A small outrunner motor, 20,000 a year, needs a fixed base that carries its bearings and stator. Heights count from the mounting face.

- Mounting: four M2 screws from below on a 9 mm circle, at 90 degrees. Three leads leave sideways between two of them, from a splice 2.5 mm wide that hangs down to 1.4 mm at 3.9 to 4.8 mm radius.
- Two ball bearings, 4 mm outside and 2 mm wide, bonded in: one flush with the mounting face, the other with its top at 7.4 mm.
- Stator core: bore 5.2 mm, underside at 4.2 mm, 3 mm high, bonded on. Its winding hangs below it from 3.4 mm radius outward.
- A 14.2 mm rotor turns around the stator, with its lower edge at 3.8 mm.
- Loads: 0.9 N of thrust, 7.6 mN m of torque, and up to 20 mN m of tilting moment at 42,000 rpm.
- The stator's heat should pass into the base.

At 42,000 rpm the bearings and stator must share one axis, so I turn the tube and both bearing seats in one chucking, back-boring the far seat through the bore. Aluminium cuts well and takes heat from the core.

The seats are 4.02 mm, which leaves a film of glue, and a 3.2 mm bore between them forms the shoulders that set the bearings apart. The tube is 5.12 mm outside, an easy bonded fit in the core, with 0.55 mm of wall at the upper seat. The tilting moment stresses that by only 20 / 8.2 = 2.4 MPa. Below the core the tube steps out to 6.2 mm, so the core lands at 4.2 mm and the step stays inside the winding.

Four lobes, 3.6 mm wide, are then milled and tapped M2. They are 2 mm thick: one diameter of thread, and 1.8 mm under the spinning rotor. The gaps between them let the leads out.

CAD program (OpenSCAD, mm):

```openscad
// Motor base.

$fn = 96;
eps = 0.01;

M2 = 2;
MOTOR_PCD = 9;  // 11xx motor standard: four M2 on a 9 mm circle
// the motor screws end flush in the foot, with one diameter of thread
FOOT_T = 2;
LOBE_W = 3.6;
LOBE_BLEND = 2;
BOSS_D = 6.2;
TUBE_D = 5.2;
TUBE_BORE = 3.2;
BEARING_D = 4;
BEARING_W = 2;
STATOR_Z = 4.2;
// play of a bonded seat, turned and stamped; chamfer where one piece enters another
GLUE = 0.02;
STATOR_PLAY = 0.08;
LEAD_IN = 0.15;
TUBE_TOP = 7.4;

LOBE_PLACES = [[MOTOR_PCD / 2, 0], [0, MOTOR_PCD / 2], [-MOTOR_PCD / 2, 0], [0, -MOTOR_PCD / 2]];

tube = (TUBE_D - STATOR_PLAY) / 2;
seat = (BEARING_D + GLUE) / 2;

module slot() {
    hull()
        for (x = [-MOTOR_PCD / 2, MOTOR_PCD / 2])
            translate([x, 0]) circle(d = LOBE_W);
}

module motor_foot_outline() {
    offset(r = -LOBE_BLEND) offset(delta = LOBE_BLEND) {
        slot();
        rotate(90) slot();
    }
}

module post() {
    rotate_extrude()
        polygon([
            [0, 0], [BOSS_D / 2, 0], [BOSS_D / 2, STATOR_Z], [tube, STATOR_Z],
            [tube, TUBE_TOP - LEAD_IN], [tube - LEAD_IN, TUBE_TOP], [0, TUBE_TOP]
        ]);
}

module bore() {
    rotate_extrude()
        polygon([
            [0, -eps], [seat + LEAD_IN, -eps], [seat + LEAD_IN, 0], [seat, LEAD_IN],
            [seat, BEARING_W], [TUBE_BORE / 2, BEARING_W],
            [TUBE_BORE / 2, TUBE_TOP - BEARING_W], [seat, TUBE_TOP - BEARING_W],
            [seat, TUBE_TOP - LEAD_IN], [seat + LEAD_IN, TUBE_TOP],
            [seat + LEAD_IN, TUBE_TOP + eps], [0, TUBE_TOP + eps]
        ]);
}

difference() {
    union() {
        linear_extrude(FOOT_T) motor_foot_outline();
        post();
    }
    bore();
    for (p = LOBE_PLACES)
        translate([p[0], p[1], -eps]) cylinder(d = M2, h = FOOT_T + 2 * eps);
}
```
